Design the rear closure of a direct-drive motor joint for a camera head. z = 0 is the housing's rim, positive outward.
- Housing: bore 85.04 mm, rim 98 mm in diameter, six M3 threads on a 91.5 mm circle. The motor's winding inside it has a 55 mm bore and ends at z = -5.
- A 35 x 47 x 7 mm bearing is pressed on the hollow axle, from z = -6.5 to 0.5. Its outer ring must slide. A wave spring, 3.8 mm high when free and 2 mm when fitted, pushes on it with 129 N.
- The axle ends at z = 2.5, 35 mm in diameter. A 28 mm magnet ring continues from there and turns 0.6 mm from its sensor, which it must never touch.
- Upside down, the moving side presses outward with about 140 N.
- A round circuit board sits behind on four M2.5 screws on a 57 mm circle. Motor leads pass at a radius of 29.5 mm.
- 80 a year.

Bearing seat, centring spigot and spring face must share one axis, so I turn the part from aluminium 6061-T6, with the small holes drilled after.

An 85 mm spigot, 1.5 mm high, centres it in the housing. The 47.01 mm seat is 9 mm deep: 7 for the bearing, 2 for the spring. The outer ring slides in it, so the spring preloads the joint. The wall round the seat is 52 mm in diameter and reaches 1.5 mm into the winding's bore, with 1.5 mm of room all round.

Upside down, 140 N beats the spring's 129 N and the axle moves outward. The spring gains about 72 N per mm, so at rest it holds the axle again after 0.15 mm. If a jolt drives the axle on, an inner lip stops it. It reaches in to a 30 mm bore, 0.3 mm beyond the axle's end, so the axle lands there before the magnet has used up its 0.6 mm. The magnet turns in that bore with 1 mm all round. The lip is 1.2 mm thick; taken as a cantilever from the 44 mm circle, with a jolt putting 140 N on it, it sees about 24 MPa.

The flange is 4 mm thick, with six 3.4 mm holes, four M2.5 threads for the board and a 5.5 mm hole for the leads.

The model, in FreeCAD:

```python
"""Large end plate. If thrust overcomes the wave spring, the axle's end lands on the lip before the encoder ring reaches its sensor."""

import math
import FreeCAD as App
import Part
from FreeCAD import Vector

STATOR = 85
BEARING = 47
LIP = 1.5
RACE = 7
WAVE = 2
END_PLATE = 4
CAP_SCREWS = 6
OUTLET_D = 5.5
RING_D = 28
THRUST_BORE, THRUST_GAP = RING_D + 2, 0.3
DRIVER_PCD = 57
LEAD_R = 29.5
CLEAR = {2.5: 2.9, 3: 3.4, 4: 4.5, 5: 5.5, 6: 6.6}
CAP_PCD = STATOR + 6.5
REAR_BEARING = END_PLATE - LIP - WAVE - RACE


def ring(pcd, count, start=0):
    turns = [math.radians(start + k * 360 / count) for k in range(count)]
    return [(pcd / 2 * math.cos(t), pcd / 2 * math.sin(t)) for t in turns]


def profile(*corners):
    """Half section of a round piece, from corners (diameter, z) or (diameter, z, chamfer)."""
    spots, points = [Vector(c[0] / 2, 0, c[1]) for c in corners], []
    for k, corner in enumerate(corners):
        if len(corner) > 2:
            for p in (spots[k - 1], spots[(k + 1) % len(spots)]):
                points.append(spots[k] + (p - spots[k]).normalize() * corner[2])
        else:
            points.append(spots[k])
    return Part.Face(Part.makePolygon(points + points[:1]))


def drill(places, d):
    """Drills right through the plate at each place."""
    return [Part.makeCylinder(d / 2, END_PLATE - REAR_BEARING + 2, Vector(x, y, REAR_BEARING - 1)) for x, y in places]


flange, seat, inner = STATOR + 13, BEARING + 0.01, REAR_BEARING
lip, under = BEARING - 3, END_PLATE - LIP

section = profile(
    (seat, inner, 0.4), (BEARING + 5, inner, 0.3), (BEARING + 5, -1.5),
    (STATOR, -1.5, 0.3), (STATOR, 0), (flange, 0, 0.4), (flange, END_PLATE, 0.4),
    (THRUST_BORE, END_PLATE), (THRUST_BORE, under + THRUST_GAP), (lip, under + THRUST_GAP),
    (lip, under), (seat, under))
part = section.revolve(Vector(0, 0, 0), Vector(0, 0, 1), 360)

holes = drill(ring(CAP_PCD, CAP_SCREWS, 30), CLEAR[3])
holes += drill([(0, -LEAD_R)], OUTLET_D)
holes += drill(ring(DRIVER_PCD, 4, 45), 2.5)

result = part.cut(holes)
Part.show(result)
```
